- Job: one of two cross feet that carry the base plate of a small toy lift above the table.
- The base plate is 2 mm thick and 52 mm wide. Each foot meets two mortises in it, 10.2 mm long across the plate and 2.2 mm wide, centred 10.5 mm either side of the middle.
- A 2 × 6 mm tapping screw with a 3.8 mm head comes down through each mortise and must hold in the foot.
- Parts hang up to 3.6 mm below the plate and must stay clear of the table.
- Load: about 1 N for the whole lift with its payload, shared by two feet. The table may be wet.
- A child fits it with a small screwdriver.
- 100,000 a year, at the lowest cost.

The load is next to nothing; the screws set the shape. I cut the foot from 2 mm plywood by laser, 52 mm long to match the plate and 9 mm high.

Two tabs, 10 mm long, enter the mortises with 0.2 mm of play. They stand 1.7 mm high in a 2 mm plate, so the screw head lands on the plate and pulls the foot up against it.

A slit 1.4 mm wide runs down from the top of each tab, and the 2 mm screw cuts its thread in the slit's sides. No nut is needed. The screw's tip ends 4 mm below the plate's underside. The slit is 7.2 mm long and goes 1.5 mm deeper than the tip, with 3.5 mm of wood left under it to hold the sides together.

Parts that hang 3.6 mm below the plate clear the table by 5.4 mm.

CAD program (build123d, mm):

```python
"""Foot."""

from build123d import *

T = 2  # sheet thickness
TAB = 10  # length of every tab
TAB_H = 1.7  # short of the sheet, so that a screw's head bears on the plate and draws the tab in
SLIT_W, SLIT_L = 1.4, 7.2  # pilot slit in a tab for a 2 mm tapping screw
BASE_W = 52
FOOT_H = 9
FOOT_TAB_X = 10.5

with BuildPart() as foot:
    with BuildSketch():
        Rectangle(BASE_W, FOOT_H, align=(Align.CENTER, Align.MIN))
        with Locations((-FOOT_TAB_X, FOOT_H + TAB_H), (FOOT_TAB_X, FOOT_H + TAB_H)):
            Rectangle(TAB, TAB_H, align=(Align.CENTER, Align.MAX))
            Rectangle(SLIT_W, SLIT_L, align=(Align.CENTER, Align.MAX), mode=Mode.SUBTRACT)
    extrude(amount=T / 2, both=True)

result = foot.part
```
